- One shaft for the motor and the impeller of a vertical pump, 3,400 rpm. Heights are from the pump's lowest point.
- Impeller: bore 8 mm with a flat 3.25 mm off the axis, from 12 to 20; a 0.5 mm shim lies above it, washers and an M6 nut below.
- Slinger: rubber ring, bore 10.2, 1.5 thick, at 191.7.
- Lip seal for 12 mm: 211 to 218. The shaft enters it from above.
- Lower bearing: bore 12, from 220 to 230, fitted over the lower end; it carries 40 N of downward thrust, 45 N of preload and the weight.
- Rotor core: bore 15, from 252 to 297.
- Upper bearing: bore 10, from 310 to 319.
- Passes 14 mm holes.
- 10 N sideways at the impeller, which has 1.2 mm of room round it; 2.2 N·m at starting.
- Lower half in gritty coolant.
- 6,000 a year.

Stiffness below the lower bearing sets the diameter. With 10 N at the impeller, an 11.8 mm stem bends about 0.16 mm, well inside the 1.2 mm of room round the impeller.

I turn it from C45 bar and grind the seats. The journals are 0.01 mm over the bearings' bores and the rotor seat 0.02 mm over its core. A 16 mm collar between bearing and rotor rests on the lower bearing and passes the thrust down.

The seal runs on a hardened track of 11.9 mm, so the 12 mm bearing slides over it without scraping. Every slope that the lip meets on its way is 20° or less. The slinger sits in an 11 mm groove, which stretches it by 8% and holds it.

A flat drives the impeller. The thread's relief lies inside the hub, so the nut clamps fully.

The part in build123d (millimetres):

```python
"""Shaft."""

from build123d import *

LOWER_BEARING, LOWER_BEARING_Z = (12, 32, 10), 220  # 6201, ISO 15
UPPER_BEARING, UPPER_BEARING_Z = (10, 30, 9), 310  # 6200, ISO 15
SEAL, SEAL_Z = (12, 22, 7), 211  # DIN 3760
CLIP_Z = LOWER_BEARING_Z + LOWER_BEARING[2]
STACK_Z = 252
STACK_H = 45
ROTOR_BORE = 15
ROTOR_PRESS = 0.02
IMPELLER_Z = 20
HUB_H = 8
HUB_BORE, FLAT = 8, 3.25
SHIM = (8, 14, 0.5)  # DIN 988, chosen at assembly so that the vanes clear the cover by 0.5
SLINGER_Z = 191.7
SLINGER_T = 1.5
TIP_Z, TIP_THREAD, STEM_D = 2.5, 6, 11.8
HUB_SEAT_Z = IMPELLER_Z - HUB_H + 2.2  # the thread's relief lies within the hub
SHAFT_STEPS = {
    "thread": (TIP_THREAD, HUB_SEAT_Z - 2),
    "relief": (4.6, HUB_SEAT_Z),
    "hub": (HUB_BORE - 0.04, IMPELLER_Z + SHIM[2]),
    "stem": (STEM_D, SLINGER_Z),
    "slinger groove": (11, SLINGER_Z + SLINGER_T),
    "neck": (STEM_D, SEAL_Z - 2),
    "seal track": (SEAL[0] - 0.1, LOWER_BEARING_Z - 1.5),  # at the low end of the seal's h11, so that the bearing passes clear
    "lower journal": (LOWER_BEARING[0] + 0.01, CLIP_Z),
    "collar": (16, STACK_Z),
    "rotor": (ROTOR_BORE + ROTOR_PRESS, STACK_Z + STACK_H),
    "lead": (ROTOR_BORE - 0.6, UPPER_BEARING_Z),
    "upper journal": (UPPER_BEARING[0] + 0.01, UPPER_BEARING_Z + UPPER_BEARING[2]),
}


def turned(*corners):
    """A solid of revolution about z, from corners (r, z) or (r, z, rounding)."""
    with BuildPart() as part:
        with BuildSketch(Plane.XZ) as section:
            with BuildLine():
                Polyline(*[c[:2] for c in corners], close=True)
            make_face()
            for r, z, radius in (c for c in corners if len(c) == 3):
                fillet(section.vertices().sort_by_distance((r, z, 0))[0], radius)
        revolve(axis=Axis.Z)
    return part.part


def shaft_profile():
    """The shaft's outline (r, z) from its tip, with a lead-in on every seat; slopes that the seal's lip passes are 20 degrees at most."""
    leads = {"thread": (0.8, 0.8), "hub": (0.4, 0.4), "stem": (0.8, 2.2), "neck": (0.4, 1.1), "seal track": (0.05, 1), "lower journal": (0.055, 1)}
    tails = {"stem": (0.4, 1.1), "rotor": (0.3 + ROTOR_PRESS / 2, 1), "upper journal": (0.5, 0.5)}
    corners, low = [], 0
    for name, (d, top) in SHAFT_STEPS.items():
        r, high = d / 2, top - TIP_Z
        corners += [(r - leads[name][0], low), (r, low + leads[name][1])] if name in leads else [(r, low)]
        corners += [(r, high - tails[name][1]), (r - tails[name][0], high)] if name in tails else [(r, high)]
        low = high
    return [c for c, before in zip(corners, [(0, 0), *corners]) if abs(c[0] - before[0]) + c[1] - before[1] > 0.01]


profile = shaft_profile()
with BuildPart() as shaft:
    add(turned((0, 0), *profile, (0, profile[-1][1])))
    with Locations((FLAT - 0.05, 0, 0)):  # drives the impeller
        Box(HUB_BORE, HUB_BORE, SHAFT_STEPS["hub"][1] - TIP_Z, align=(Align.MIN, Align.CENTER, Align.MIN), mode=Mode.SUBTRACT)

result = shaft.part
```
